- Body that carries a jaw crusher's moving plate. It hangs on an eccentric shaft; a toggle steers its foot.
- Datum: eccentric axis at mid-width; x backward, z up along the jaw, y across, in mm.
- Two bearings, 280 x 460 x 180, start at y ±400; shaft between: 340.
- Crushing plate, 1,190 x 1,920 with a 100 body: back at x -205, top at z -368, ends dovetailed 15°. Wedge bolts, M36: z -333, y ±146, ±438.
- Barrel shield: back at x -280, z 0 to -282; M24 bolts: z -235, y ±292.
- Toggle seat, 170 x 1,000: axis at x 300, z -1,700, facing 59° above x.
- Return rods, 22 kN each: 38 pins at x 438, z -1,946, y ±292.
- Parking bar, 60, pushed through frame and jaw to hold the jaw forward while the toggle is changed: x 20, z -1,390, up to 18 higher or lower as the eccentric stands.
- Chamber sides: y ±600.
- Crushing force 1.9 MN at z -1,328; toggle thrust 2.14 MN, estimated 7.7 MN in overload.
- 220 strokes a minute, in grit; 20 a year.

The rock pushes at mid-plate while shaft and toggle hold the ends, so the jaw bends like a beam. I make it a hollow box: a 100 mm skin behind the crushing plate and a 55 mm skin at the back, tied by five upright ribs of 60 to 70 mm.

It is cast steel, poured into a full mould, where it replaces a foam pattern. For 20 a year that avoids a split pattern, and the closed cells need no draft. Twelve openings of 230 x 130 mm in the back let the sand out. Bores, beds and toggle seat are machined after stress relief.

The barrel's 360 mm bore clears the shaft by 10 mm all round. The toggle's thrust pushes the jaw down, which loads the bearings at the top of their bores. Grease therefore enters from behind, where the wall is up to 98 mm thick.

The toe that holds the crushing plate's foot stands 50 mm off the bed, half the plate's body, so a plate with its teeth worn off still covers it.

CAD program (FreeCAD, mm):

```python
"""Swing jaw."""

import FreeCAD as App
import Part
from FreeCAD import Vector
from math import acos, atan2, cos, degrees, hypot, radians, sin, tan

FLANGE_T = 50.8
SIDES = FAR, NEAR = 1, -1
INSIDE = 660
SPOT_DEPTH = 3
PORT_SPOT, PORT_THREAD, PORT_DEPTH, PORT_WAY = 24, 10, 15, 8
BEARING_OUTSIDE, BEARING_WIDTH, JAW_BEARING_Y = 460, 180, 400  # ISO 15, 24156
SLIP = 0.1
BEARING_PLAY = 0.08
JAW_COVER_SCREW_R = 250
COVER_SCREW_ANGLES = [22.5 + 45 * k for k in range(8)]
JAW_COVER_TAP_DEPTH = 36
JAW_ANGLE = 27
JAW_HALF, BARREL_HALF = 590, 595
BARREL_R, BARREL_SHIFT, BARREL_Y = 282, 10, 330
WAIST_R, WAIST_SHIFT, WAIST_Y = 250, 35, 280
BULGE_R, BULGE_SHIFT, BULGE_ANGLE, BULGE_RAMP = 290, 38, -20, 60
EYE_Y, EYE_T, EYE_H, EYE_R, EYE_HOLE, EYE_FOOT = 480, 36, 315, 48, 44, 75
BROW_X, BROW_H, SHIELD_X, SHIELD_H = -328, 35, -280, 282
JAW_FACE, JAW_BACK, JAW_SKIN, JAW_BACK_SKIN = -205, 200, 100, 55
WEDGE_Z, PLATE_Z, MOVING_L = -285, -368, 1920
TOE_H, TOE_LAND, TOE_Z, TOE_SOLE = 50, 20, -2360, 170  # the jaw plate overhangs the toe, even with its teeth worn off
CORE_R, SHOULDER_R, SHOULDER_Y = 180, 205, 350
CELL_YS = ((-520, -322), (-262, -30), (30, 262), (322, 520))
CELL_ZS = ((-760, -280), (-1170, -820), (-1560, -1230))
CELL_R, CORE_HOLE, CORE_HOLE_ZS = 30, (230, 130), (-610, -995, -1390)
WEDGE_BOLT_YS, WEDGE_BOLT_Z = (-438, -146, 146, 438), -333
SHIELD_BOLT_YS = (-292, 292)
SHIELD_BOLT_Z = -235
SHIELD_BOLT_RELIEF = (33, 290)
BOSS_X, WEDGE_BOSS_D, SHIELD_BOSS_D, CAST_FILLET = JAW_BACK + 12, 115, 70, 10
HAUL_AT = (20, -2100)
PARK_AT = (20, -1390)
PARK_HOLE_D = 65
PARK_SLOT = (130, 80)
DOVETAIL = 15
TOGGLE_AT = (300, -1700)
SEAT_RISE = 32
SEAT_HALF = 500
SEAT_FLOOR = 135
SEAT_FACE = 55
SEAT_W = 170
SLOT_R = 4
HEEL_W = 320
HEEL_DEPTH = 245
KEEPER_SCREW_AT = 115
KEEPER_SCREW_YS = (-350, 0, 350)
SEAT_END_SCREW = (-92, 118)
ROD_YS = (-292, 292)
CLEVIS_AT = (-140, -245)
CLEVIS_R = 62
CLEVIS_GAP = 77
CLEVIS_T = 35
PIN_D = 38
TAP_DEPTH = 42
CLEAR = {24: 26, 36: 39}
X = Vector(1, 0, 0)
Y = Vector(0, 1, 0)
Z = Vector(0, 0, 1)


def slanted(origin, angle, u, v=0):
    """The point u along and v across a line that leaves origin at angle."""
    c, s = cos(radians(angle)), sin(radians(angle))
    return origin[0] + u * c - v * s, origin[1] + u * s + v * c


def polar(r, angle):
    return slanted((0, 0), angle, r)


def at_y(point, y=0):
    """A point of the side view, at y."""
    return Vector(point[0], y, point[1])


HEEL_ANGLE = JAW_ANGLE + SEAT_RISE
CLEVIS = slanted(TOGGLE_AT, HEEL_ANGLE, *CLEVIS_AT)


def outline(corners, y=0):
    """A face of the side view, at y, through corners (u, v) or (u, v, radius)."""
    points = [at_y(c, y) for c in corners]
    bends = []
    for i, corner in enumerate(corners):
        p = points[i]
        if len(corner) == 3:
            radius = corner[2]
            before = (points[i - 1] - p).normalize()
            after = (points[(i + 1) % len(points)] - p).normalize()
            half = before.getAngle(after) / 2
            reach = radius / tan(half)
            middle = p + (before + after).normalize() * (radius / sin(half) - radius)
            bends.append((p + before * reach, middle, p + after * reach))
        else:
            bends.append((p,))
    edges = []
    for i, bend in enumerate(bends):
        if len(bend) == 3:
            edges.append(Part.Arc(*bend).toShape())
        edges.append(Part.LineSegment(bend[-1], bends[(i + 1) % len(bends)][0]).toShape())
    return Part.Face(Part.Wire(edges))


def drill(shape, places, way, d, depth):
    """Holes in shape, from each place along way."""
    return shape.cut([Part.makeCylinder(d / 2, depth, p, way) for p in places])


def turned(centre, corners, side):
    """A piece that is round about y, from half a section (r, y); its seam lies to side."""
    points = [at_y(centre, y) + side * r for r, y in corners]
    return Part.Face(Part.makePolygon(points + points[:1])).revolve(at_y(centre), Y, 360)


def band(u0, u1, v0, v1):
    return [(u0, v0), (u1, v0), (u1, v1), (u0, v1)]


def ring(y, shift, r):
    """A section of the barrel."""
    centre = Vector(-shift, y, 0)
    return Part.Wire([Part.makeCircle(r, centre, Y, 0, 90), Part.makeCircle(r, centre, Y, 90, 360)])


def upright_slot(middle, across, length, width, way):
    """A slot that stands along z, swept from middle along way."""
    rise, side, nose = Z * ((length - width) / 2), across * (width / 2), Z * (width / 2)
    low, high = middle - rise, middle + rise
    curves = [
        Part.LineSegment(low + side, high + side),
        Part.Arc(high + side, high + nose, high - side),
        Part.LineSegment(high - side, low - side),
        Part.Arc(low - side, low - nose, low + side),
    ]
    return Part.Face(Part.Wire([c.toShape() for c in curves])).extrude(way)


def drill_port(shape, places, way, reach):
    """Spot face, thread, and the drilled way on to the bearing"""
    shape = drill(shape, [p - way * SPOT_DEPTH for p in places], way, PORT_SPOT, 2 * SPOT_DEPTH)
    shape = drill(shape, places, way, PORT_THREAD, PORT_DEPTH)
    return drill(shape, places, way, PORT_WAY, reach)


def seat_face(origin, angle):
    """The face that takes a toggle seat, with the seat's slot, in the side view."""
    slot = SEAT_W / 2 + SLIP
    half = [(-SEAT_FACE, HEEL_W / 2), (-SEAT_FACE, slot), (-SEAT_FLOOR, slot, SLOT_R)]
    return [(*slanted(origin, angle, u, -v), *r) for u, v, *r in half] + [(*slanted(origin, angle, u, v), *r) for u, v, *r in half[::-1]]


def seat_screws(origin, angle):
    """The M20 holes of a toggle seat's keepers and end plates: places and way."""
    keepers = [at_y(slanted(origin, angle, -SEAT_FACE, s * KEEPER_SCREW_AT), y) for s in SIDES for y in KEEPER_SCREW_YS]
    ends = [slanted(origin, angle, SEAT_END_SCREW[0], s * SEAT_END_SCREW[1]) for s in SIDES]
    return [(keepers, at_y(polar(-1, angle)))] + [([at_y(p, s * SEAT_HALF) for p in ends], Y * -s) for s in SIDES]


def heel(u, v):
    """A point of the swing jaw, along and across its toggle seat."""
    return slanted(TOGGLE_AT, HEEL_ANGLE, u, v)


def jaw_cell(corners, y0, y1):
    """The room between two ribs."""
    cell = outline(corners, y0).extrude(Y * (y1 - y0))
    return cell.makeFillet(CELL_R, cell.Edges)


PLATE_FOOT_Z, CELL_X = PLATE_Z - MOVING_L, JAW_FACE + JAW_SKIN
HEEL_TOP, HEEL_FOOT = heel(-SEAT_FACE, HEEL_W / 2), heel(-HEEL_DEPTH, -HEEL_W / 2)
JAW_BED = [(BROW_X, 0), (SHIELD_X, 0), (SHIELD_X, WEDGE_Z), (JAW_FACE, WEDGE_Z, CAST_FILLET), (JAW_FACE, PLATE_FOOT_Z),
           (JAW_FACE - TOE_H, PLATE_FOOT_Z + TOE_H * tan(radians(DOVETAIL)))]
JAW_SEAT = seat_face(TOGGLE_AT, HEEL_ANGLE)
JAW_CORNERS = [(BROW_X, BROW_H), *JAW_BED, (JAW_FACE - TOE_H, JAW_BED[-1][1] - TOE_LAND, CELL_R), (JAW_FACE, TOE_Z, CELL_R),
               (*slanted((JAW_FACE, TOE_Z), JAW_ANGLE, TOE_SOLE), 100), (*HEEL_FOOT, CELL_R), *JAW_SEAT,
               (JAW_BACK, HEEL_TOP[1] + (JAW_BACK - HEEL_TOP[0]) * tan(radians(HEEL_ANGLE))), (JAW_BACK, BROW_H)]
FOOT_CELL = [(CELL_X, TOE_Z - 2 * HEEL_W), heel(-HEEL_DEPTH, -HEEL_W),
             (CELL_X, HEEL_FOOT[1] + (HEEL_FOOT[0] - CELL_X) / tan(radians(HEEL_ANGLE)))]
HEEL_RELIEF = [heel(-SEAT_FLOOR - 10, -HEEL_W), heel(SEAT_FLOOR, -HEEL_W), heel(SEAT_FLOOR, HEEL_W / 2),
               (*heel(-SEAT_FLOOR - 10, HEEL_W / 2), CELL_R)]
JAW_EYE = polar(EYE_H, 90 + JAW_ANGLE)
JAW_BORES = ((2 * SHOULDER_R, BARREL_HALF - SHOULDER_Y), (BEARING_OUTSIDE + BEARING_PLAY, BARREL_HALF - JAW_BEARING_Y))  # baffle room and G7 seat of bearing 24156, with their depths
CLEVIS_YS = [y + s * (CLEVIS_GAP + CLEVIS_T) / 2 for y in ROD_YS for s in SIDES]
BULGE_AT, JAW_NIPPLE_R = polar(BULGE_SHIFT, BULGE_ANGLE), BULGE_R + BULGE_SHIFT
JAW_PORTS = [at_y(polar(JAW_NIPPLE_R, BULGE_ANGLE), s * (JAW_BEARING_Y + BEARING_WIDTH / 2)) for s in SIDES]  # through the thickest wall, away from the load
JAW_PORT_WAY, JAW_PORT_REACH = at_y(polar(-1, BULGE_ANGLE)), JAW_NIPPLE_R - BEARING_OUTSIDE / 2 + 10


def lug(centre, angle, r, foot, drop, y, thickness):
    """A round-nosed lug that points along angle; its foot lies drop behind the centre, and reaches foot to each side."""
    touch = degrees(atan2(foot, -drop) - acos(r / hypot(foot, drop)))
    left, right = (slanted(centre, angle + s * touch, r) for s in SIDES)
    low = y - thickness / 2
    corners = [left, slanted(centre, angle, -drop, foot), slanted(centre, angle, -drop, -foot), right]
    sides = Part.makePolygon([at_y(c, low) for c in corners])
    nose = Part.Arc(at_y(right, low), at_y(slanted(centre, angle, r), low), at_y(left, low))
    return Part.Face(Part.Wire([*sides.Edges, nose.toShape()])).extrude(Y * thickness)


def jaw_casting():
    """The swing jaw before it is drilled."""
    # the barrel
    barrel = turned((-WAIST_SHIFT, 0), band(0, WAIST_R, -WAIST_Y, WAIST_Y), Z * -1)
    ends = [turned((-BARREL_SHIFT, 0), band(0, BARREL_R, *ys), Z * -1)
            for ys in ((-BARREL_HALF, -BARREL_Y), (BARREL_Y, BARREL_HALF))]
    shoulders = [Part.makeLoft([ring(s * WAIST_Y, WAIST_SHIFT, WAIST_R), ring(s * BARREL_Y, BARREL_SHIFT, BARREL_R)], True, True)
                 for s in SIDES]
    barrel = barrel.fuse(shoulders + ends)
    # the flat under the barrel shield
    barrel = barrel.cut(Part.makeBox(FLANGE_T, 2 * INSIDE, SHIELD_H, Vector(SHIELD_X - FLANGE_T, -INSIDE, -SHIELD_H)))

    block = outline(JAW_CORNERS, -JAW_HALF).extrude(Y * (2 * JAW_HALF))
    # bolt bosses
    bosses = [Part.makeCylinder(d / 2, BOSS_X - JAW_BACK, Vector(JAW_BACK, y, z), X)
              for ys, z, d in ((WEDGE_BOLT_YS, WEDGE_BOLT_Z, WEDGE_BOSS_D), (SHIELD_BOLT_YS, SHIELD_BOLT_Z, SHIELD_BOSS_D))
              for y in ys]
    block = block.fuse(bosses)
    feet = [e for e in block.Edges if isinstance(e.Curve, Part.Circle) and abs(e.CenterOfMass.x - JAW_BACK) < 0.01]
    block = block.makeFillet(CAST_FILLET, feet)

    # the barrel's back is thickened over the bearings
    bulge = [(0, BARREL_Y), (BULGE_R - BULGE_RAMP, BARREL_Y), (BULGE_R, BARREL_Y + BULGE_RAMP), (BULGE_R, BARREL_HALF), (0, BARREL_HALF)]
    bulges = [turned(BULGE_AT, [(r, s * y) for r, y in bulge], X * -1) for s in SIDES]
    # lifting eyes
    eyes = [drill(lug(JAW_EYE, 90 + JAW_ANGLE, EYE_R, EYE_FOOT, EYE_R + 10, s * EYE_Y, EYE_T),
                  [at_y(JAW_EYE, s * EYE_Y - EYE_T)], Y, EYE_HOLE, 2 * EYE_T) for s in SIDES]
    jaw = barrel.fuse(block).fuse(bulges + eyes).removeSplitter()

    # twin walls and ribbed foot
    rooms = [band(CELL_X, JAW_BACK - JAW_BACK_SKIN, *zs) for zs in CELL_ZS] + [FOOT_CELL]
    jaw = jaw.cut([jaw_cell(room, *ys) for ys in CELL_YS for room in rooms])
    jaw = jaw.cut([upright_slot(Vector(JAW_BACK, sum(ys) / 2, z), Y, *CORE_HOLE, X * (-JAW_BACK_SKIN - CELL_R))
                   for ys in CELL_YS for z in CORE_HOLE_ZS])
    for s in SIDES:  # to haul the jaw forward by slings
        jaw = drill(jaw, [at_y(HAUL_AT, s * JAW_HALF)], Y * -s, PARK_HOLE_D, JAW_HALF - SEAT_HALF)
    # through all ribs; it takes the parking bar wherever the eccentric has come to rest
    jaw = jaw.cut(upright_slot(at_y(PARK_AT, -JAW_HALF), X, *PARK_SLOT, Y * (2 * JAW_HALF)))
    # room for the toggle seat's end plates
    jaw = jaw.cut([outline(HEEL_RELIEF, s * SEAT_HALF).extrude(Y * (s * JAW_HALF)) for s in SIDES])
    # clevises
    clevises = [lug(CLEVIS, HEEL_ANGLE - 90, CLEVIS_R, CLEVIS_R + 18, -CLEVIS_AT[1] - HEEL_W / 2 + 5, y, CLEVIS_T) for y in CLEVIS_YS]
    jaw = jaw.fuse(clevises).removeSplitter()

    jaw = drill(jaw, [Vector(0, -BARREL_HALF, 0)], Y, 2 * CORE_R, 2 * BARREL_HALF)
    for s in SIDES:
        for d, depth in JAW_BORES:
            jaw = drill(jaw, [Vector(0, s * BARREL_HALF, 0)], Y * -s, d, depth)
    return jaw


jaw = jaw_casting()
for places, way in seat_screws(TOGGLE_AT, HEEL_ANGLE):
    jaw = drill(jaw, places, way, 20, TAP_DEPTH)
jaw = drill(jaw, [at_y(CLEVIS, -JAW_HALF)], Y, PIN_D, 2 * JAW_HALF)
for s in SIDES:
    jaw = drill(jaw, [at_y(polar(JAW_COVER_SCREW_R, a), s * BARREL_HALF) for a in COVER_SCREW_ANGLES], Y * -s, 16, JAW_COVER_TAP_DEPTH)
jaw = drill_port(jaw, JAW_PORTS, JAW_PORT_WAY, JAW_PORT_REACH)
jaw = drill(jaw, [Vector(BOSS_X, y, WEDGE_BOLT_Z) for y in WEDGE_BOLT_YS], X * -1, CLEAR[36], BOSS_X - JAW_FACE)
jaw = drill(jaw, [Vector(BOSS_X, y, SHIELD_BOLT_Z) for y in SHIELD_BOLT_YS], X * -1, CLEAR[24], BOSS_X - SHIELD_X)
jaw = drill(jaw, [Vector(SHIELD_X, y, SHIELD_BOLT_Z) for y in SHIELD_BOLT_YS], X, *SHIELD_BOLT_RELIEF)

result = jaw.removeSplitter()
Part.show(result)
```
